Inside a robot's elbow a small servo motor drives a hollow shaft by toothed belt. This part carries the motor and lets the belt be tensioned.

- Datum: the hollow shaft's axis.
- Housing: two M6 threads level with the axis, 37 mm to either side, in flat seats 24 mm high. Round them the housing is milled clear over 91 mm across and 28 mm in height.
- Motor: 60 mm square, 1.65 kg, pilot 50 mm in diameter and 3 mm deep, four M4 screws on a 70 mm circle. They come through its 7 mm flange and are 12 mm long.
- Belt: 5 mm pitch, 300 mm long, on 20 teeth at the motor and 32 at the shaft. This puts the motor 84.5 mm below the axis.
- Seven cables and tubes leave a 23 mm bore on the axis and pass straight through this plane.
- The fitter must reach both belt spans from the motor's side to check tension.
- Belt pull: 80 N at rated torque.
- 400 a year, in a dry, closed housing.

Everything here lies in one plane, so a flat plate does the job. I laser-cut it from 5 mm S235, tap it in a jig and zinc it. Leads run past its edges, so it is tumbled.

The motor hangs from a yoke. Between the two arms is an open gap 32 mm wide, reaching 16 mm below the shaft axis, so the cables pass without threading. The arms end in a head 88 mm wide and 22 mm high. With its travel that needs 26 mm of the 28 mm milled clear. At either end of the travel it overhangs its seats by 1 mm, which does no harm.

Two upright slots for M6 give 4 mm of travel, enough to slacken the belt and then draw it tight. The 50.2 mm hole takes the pilot, and four M4 threads use the 5 mm of screw left beyond the motor's flange.

Two windows, 26 × 10 mm, stand 48 mm above the motor's axis and 20 mm to either side. The belt spans run behind them, so they can be plucked and gauged.

The model, in CadQuery:

```python
"""J4 motor plate. The origin lies on the motor's axis, in the face toward the housing; y points up, and the hollow shaft's axis is at y = 84.5."""

import cadquery as cq

CLEAR = {3: 3.4, 4: 4.5, 5: 5.5, 6: 6.6, 8: 9, 10: 11, 12: 13.5, 14: 15.5, 16: 18}
PLATE = 5

J4_MOTOR_FRAME = 60
J4_MOTOR_PILOT = 50
WRIST_MOTOR_CIRCLE = 70
WRIST_MOTOR_SCREW = 4
J4_CENTRES = 84.5
J4_PLATE_TAPS = [37, -37]
J4_PLATE_HEAD = (88, 22)
SLOT_TRAVEL = 4
BELT_WINDOW = (26, 10)
BELT_WINDOW_AT = (20, 48)


def j4_plate_outline():
    """The motor hangs below a yoke that clears the cables; through two windows the belt's spans are plucked and gauged."""
    half, (wide, high), z = J4_MOTOR_FRAME / 2, J4_PLATE_HEAD, J4_CENTRES
    right = [(half, -half), (half, z - 20), (wide / 2, z - high / 2), (wide / 2, z + high / 2), (16, z + high / 2), (16, z - 16)]
    points = right + [(-x, y) for x, y in right[::-1]]
    length, width = BELT_WINDOW
    return (
        cq.Sketch()
        .polygon(points + points[:1])
        .vertices()
        .fillet(5)
        .reset()
        .circle(J4_MOTOR_PILOT / 2 + 0.1, mode="s")
        .push([(x, z) for x in J4_PLATE_TAPS])
        .slot(SLOT_TRAVEL, CLEAR[6], 90, mode="s")
        .reset()
        .push([(s * BELT_WINDOW_AT[0], BELT_WINDOW_AT[1]) for s in (1, -1)])
        .slot(length - width, width, 90, mode="s")
        .reset()
    )


# Threads are drawn plain at their major diameter
result = (
    cq.Workplane("XY")
    .placeSketch(j4_plate_outline())
    .extrude(PLATE)
    .faces(">Z")
    .workplane(origin=(0, 0, PLATE))
    .polarArray(WRIST_MOTOR_CIRCLE / 2, 45, 360, 4)
    .hole(WRIST_MOTOR_SCREW)
)
```
